Housing of an air-driven quarter-turn actuator; 6,000 a year. Datum: underside centre, x lengthwise, z up.

- Length 107 between covers; top z 37; width under 90.
- Two pistons: 25 H7 bores, y ±20, z 18.5.
- Pinion Ø27.9, z 9–28. Bearing 28 × 7 from z 0.7: 1.8 kN sideways, 108 N down.
- Upper bearing holder: Ø48 disc from z 33, Ø32 neck 1.5 lower; M3 at x ±19, y ±6.2.
- Each end: M6 at (y 0, z 31.5), (±33, 5.5); air passages at (±31.5, 31.5).
- Face O-rings: 1 mm cord at −x; 1.5 mm round passages at +x. Ringed Ø24.9 plugs enter its bores; M2.5 head at (0, 15.7).
- Top: M10 at x ±38, also for M8 from below; M6 at x ±27.5, y ±8; 5 H9 slot, radius 33.5, 45°.
- Below: 5 H9 hole, x 20.
- Round 4 mm switches along both sides.
- Air 1.0 MPa; proof 1.5.

The bores, air passages and switch grooves all run the full length, so an extruded 6063-T6 profile suits them. The 3 mm passages come with the profile, which avoids drilling them 107 mm deep. Bores are honed to 25.035 mm; hard anodising closes them by 0.025 mm and gives the seals a hard surface. The lower bearing seat (28 M7) and the Ø48 recess are bored 0.025 mm over for the same coat, to 28.015 and 48.025 mm, so neither needs masking. Bored straight to 27.99 mm, the seat would close to 27.965 mm, 0.014 mm below M7, and pinch the bearing; the recess would take 0.025 mm from the disc's play. The seat is gauged after coating, as the coat's scatter uses up part of M7's 0.021 mm.

A width of 78 mm leaves about 3.2 mm between each bore and the 4.3 mm switch grooves. Between bore and M10 thread there is 2.5 mm. The drilled ends of the top M6 holes leave about 1.1 mm above the bores.

The lower bearing seat stops just short of the bores, 0.1 mm clear of them at its top edge. Its 0.7 mm ledge carries only thrust: 108 N / (π × 28 × 0.7) = 1.8 MPa. The side load goes into the seat wall.

Lead-ins at both bore mouths protect the seals. Ring seats are 0.75 mm deep at one end and 1.1 mm at the other, for about a quarter of squeeze.

CAD program (CadQuery, mm):

```python
"""Body. The middle of the underside is its origin."""

from math import cos, radians, sin, tan
import cadquery as cq

SIDES = (-1, 1)
BODY_L = 107
WIDTH = 78
HEIGHT = 37
MID = HEIGHT / 2
CORNER_R, EDGE = 0.4, 0.3  # least corner of an extrusion, and the usual broken edge
BORE_Y = 20
BORE_D = 25  # H7 over the coat
HONED_D = BORE_D + 0.035  # the hard coat closes the honed bore by 0.025
BORES = [(side * BORE_Y, 0) for side in SIDES]
GROOVE_PITCH, GROOVE_D, GROOVE_MOUTH, GROOVE_INSET = 13, 4.3, 3.5, 2.3
CHANNEL_W, CHANNEL_DEPTH = 5.5, 3
M3 = (3, 0.5)
M6 = (6, 1)
M10 = (10, 1.5)
CARBIDE_POINT = 140
RUN_ON, TAP_CHAMFER = 1.7, 0.2  # a tap drill runs on for RUN_ON pitches
SCREW_EDGE, SCREW_Y = 5.5, 33
TOP_SCREW = (0, MID - SCREW_EDGE)
SCREWS = [TOP_SCREW, *[(side * SCREW_Y, SCREW_EDGE - MID) for side in SIDES]]
SCREW_TAP_DEPTH = 12.5
MOUNT_PITCH = 76
MOUNTS = [(side * MOUNT_PITCH / 2, 0) for side in SIDES]
MOUNT_CBORE_D, MOUNT_CBORE_DEPTH = 14, 8.6  # for ISO 4762 M8 heads from below
SMALL_PITCH_X, SMALL_PITCH_Y = 55, 16
SMALL_DEPTH = 7
SMALL_MOUNTS = [(a * SMALL_PITCH_X / 2, b * SMALL_PITCH_Y / 2) for a in SIDES for b in SIDES]
PIN_D, PIN_DEPTH = 5, 3.5  # 5 H9, for an ISO 2338 pin
PIN_MILLED_D = PIN_D + 0.04  # the hard coat closes slot and hole to the middle of H9
PIN_SLOT_R, PIN_SLOT_ANGLE, PIN_SLOT_TRAVEL = 33.5, 45, 2
LOWER_PIN = (20, 0)
BEARING_D = 28
BEARING_W = 7
LOWER_SEAT_D = BEARING_D + 0.015  # the hard coat closes the bored seat by 0.025, to the middle of M7
LOWER_BEARING_Z = 0.7
CAVITY_D, CAVITY_Z = 29, LOWER_BEARING_Z + BEARING_W  # room of the pinion
RING_RELIEF_D = 25
RETAINER_D = 48
RECESS_BORED_D = RETAINER_D + 0.025  # the hard coat closes the recess to RETAINER_D
RETAINER_DEPTH = 4
RETAINER_Z = HEIGHT - RETAINER_DEPTH
NECK_D, NECK_H, NECK_PLAY = 32, 1.5, 0.25  # carries the bearing's seat on below the flange
NECK_ROOM_D, NECK_ROOM_Z = NECK_D + 2 * NECK_PLAY, RETAINER_Z - NECK_H - NECK_PLAY
RETAINER_SCREW_R, RETAINER_SCREW_ANGLE = 20, 18  # over the web between the bores
RETAINER_SCREWS = [(a * RETAINER_SCREW_R * cos(radians(RETAINER_SCREW_ANGLE)), b * RETAINER_SCREW_R * sin(radians(RETAINER_SCREW_ANGLE))) for a in SIDES for b in SIDES]
RETAINER_TAP_DEPTH = 7.6
PASSAGE_Y, PASSAGE_H = 31.5, 13
PASSAGES = [(side * PASSAGE_Y, PASSAGE_H) for side in SIDES]
PASSAGE_D = 3  # the least void of an extrusion
GASKET_DEPTH = 0.75
BORE_GASKET_SEAT = 27.5
PASSAGE_GASKET_SEAT = 5.2
PLATE_GLAND = 1.1
PLATE_GASKET_SEAT = 6.2
BORE_LEAD_ANGLE, CUP_LEAD = 30, 0.6
PLATE_SCREW = (0, -2.8)
PLATE_HEAD_ROOM_D, PLATE_HEAD_ROOM_DEPTH = 6, 2.5


def half_section(*points):
    """A closed outline of (radius, height) points, ready to revolve about Z."""
    return cq.Workplane("XZ").polyline(points).close()


def drill_point(d, point=CARBIDE_POINT):
    return d / 2 * tan(radians(90 - point / 2))


def tap_drill(thread):
    return round((thread[0] - thread[1]) * 20) / 20


def tapped_hole(thread, depth, point=CARBIDE_POINT):
    """The room of a blind tapped hole, from z = 0 down: chamfer, thread and the drill's run-on."""
    r = thread[0] / 2
    d = tap_drill(thread)
    drilled = depth + RUN_ON * thread[1]
    return half_section(
        (0, 0), (r + TAP_CHAMFER, 0), (r, -TAP_CHAMFER), (r, -depth),
        (d / 2, -depth), (d / 2, -drilled), (0, -drilled - drill_point(d, point))).revolve().val()


def side_grooves():
    """The switch grooves and lightening channels of the body's profile."""
    return (
        cq.Workplane("YZ", origin=(-BODY_L / 2, 0, MID))
        .pushPoints([(side * WIDTH / 2, 0) for side in SIDES])
        .rect(2 * CHANNEL_DEPTH, CHANNEL_W)
        .extrude(BODY_L)
        .edges("|X")
        .fillet(CORNER_R)
        .rarray(WIDTH - 2 * GROOVE_INSET, GROOVE_PITCH, 2, 2)
        .circle(GROOVE_D / 2)
        .extrude(BODY_L)
        .rarray(WIDTH, GROOVE_PITCH, 2, 2)
        .rect(2 * GROOVE_INSET, GROOVE_MOUTH)
        .extrude(BODY_L)
    )


ends = [cq.Workplane(cq.Plane(origin=(side * BODY_L / 2, 0, MID), xDir=(0, side, 0), normal=(side, 0, 0))) for side in SIDES]
top = cq.Workplane("XY", origin=(0, 0, HEIGHT))
lead_slope = tan(radians(BORE_LEAD_ANGLE))
down = cq.Vector(0, 0, -1)

body = (
    cq.Workplane("XY")
    .box(BODY_L, WIDTH, HEIGHT, centered=(True, True, False))
    .edges("|X")
    .fillet(CORNER_R)
    .faces("<X or >X")
    .edges()
    .chamfer(EDGE)
    .cut(side_grooves())
    .copyWorkplane(ends[1])
    .pushPoints(BORES)
    .circle(HONED_D / 2)
    .cutBlind(-BODY_L)
    .pushPoints(PASSAGES)
    .circle(PASSAGE_D / 2)
    .cutBlind(-BODY_L)
)

# End faces: gasket seats, lead-ins for the seals, cover screws
bore_lead = cq.Solid.makeCone(HONED_D / 2 + EDGE, HONED_D / 2, EDGE / lead_slope, cq.Vector(0, 0, -GASKET_DEPTH), down)
body = (
    body.copyWorkplane(ends[0])
    .pushPoints(BORES)
    .circle(BORE_GASKET_SEAT / 2)
    .cutBlind(-GASKET_DEPTH)
    .pushPoints(BORES)
    .cutEach(lambda loc: bore_lead.moved(loc), True)
    .pushPoints(PASSAGES)
    .circle(PASSAGE_GASKET_SEAT / 2)
    .cutBlind(-GASKET_DEPTH)
)
cup_lead = cq.Solid.makeCone(HONED_D / 2 + CUP_LEAD, HONED_D / 2, CUP_LEAD / lead_slope, cq.Vector(0, 0, 0), down)
body = (
    body.copyWorkplane(ends[1])
    .pushPoints(BORES)
    .cutEach(lambda loc: cup_lead.moved(loc), True)
    .pushPoints(PASSAGES)
    .circle(PLATE_GASKET_SEAT / 2)
    .cutBlind(-PLATE_GLAND)
    .pushPoints([PLATE_SCREW])
    .circle(PLATE_HEAD_ROOM_D / 2)
    .cutBlind(-PLATE_HEAD_ROOM_DEPTH)
)
cover_tap = tapped_hole(M6, SCREW_TAP_DEPTH)
for end in ends:
    body = body.copyWorkplane(end).pushPoints(SCREWS).cutEach(lambda loc: cover_tap.moved(loc), True)

# Shaft axis: retainer recess, pinion room, lower bearing seat
body = body.cut(half_section(
    (0, HEIGHT), (RECESS_BORED_D / 2 + EDGE, HEIGHT), (RECESS_BORED_D / 2, HEIGHT - EDGE), (RECESS_BORED_D / 2, RETAINER_Z),
    (NECK_ROOM_D / 2, RETAINER_Z), (NECK_ROOM_D / 2, NECK_ROOM_Z), (CAVITY_D / 2, NECK_ROOM_Z), (CAVITY_D / 2, CAVITY_Z),
    (LOWER_SEAT_D / 2 + EDGE, CAVITY_Z), (LOWER_SEAT_D / 2, CAVITY_Z - EDGE), (LOWER_SEAT_D / 2, LOWER_BEARING_Z),
    (RING_RELIEF_D / 2, LOWER_BEARING_Z), (RING_RELIEF_D / 2, 0), (0, 0)).revolve())
retainer_tap = tapped_hole(M3, RETAINER_TAP_DEPTH)
body = (
    body.copyWorkplane(cq.Workplane("XY", origin=(0, 0, RETAINER_Z)))
    .pushPoints(RETAINER_SCREWS)
    .cutEach(lambda loc: retainer_tap.moved(loc), True)
)

# Mounting holes and locating features
small_tap = tapped_hole(M6, SMALL_DEPTH)
pin_slot_at = (PIN_SLOT_R * cos(radians(PIN_SLOT_ANGLE)), PIN_SLOT_R * sin(radians(PIN_SLOT_ANGLE)))
body = (
    body.copyWorkplane(top)
    .pushPoints(MOUNTS)
    .cskHole(M10[0], M10[0] + 2 * TAP_CHAMFER, 90, HEIGHT)
    .pushPoints(SMALL_MOUNTS)
    .cutEach(lambda loc: small_tap.moved(loc), True)
    .pushPoints([pin_slot_at])
    .slot2D(PIN_SLOT_TRAVEL + PIN_MILLED_D, PIN_MILLED_D, PIN_SLOT_ANGLE)
    .cutBlind(-PIN_DEPTH)
    .copyWorkplane(cq.Workplane("XY"))
    .pushPoints(MOUNTS)
    .circle(MOUNT_CBORE_D / 2)
    .cutBlind(MOUNT_CBORE_DEPTH)
    .pushPoints([LOWER_PIN])
    .circle(PIN_MILLED_D / 2)
    .cutBlind(PIN_DEPTH)
)

result = body
```
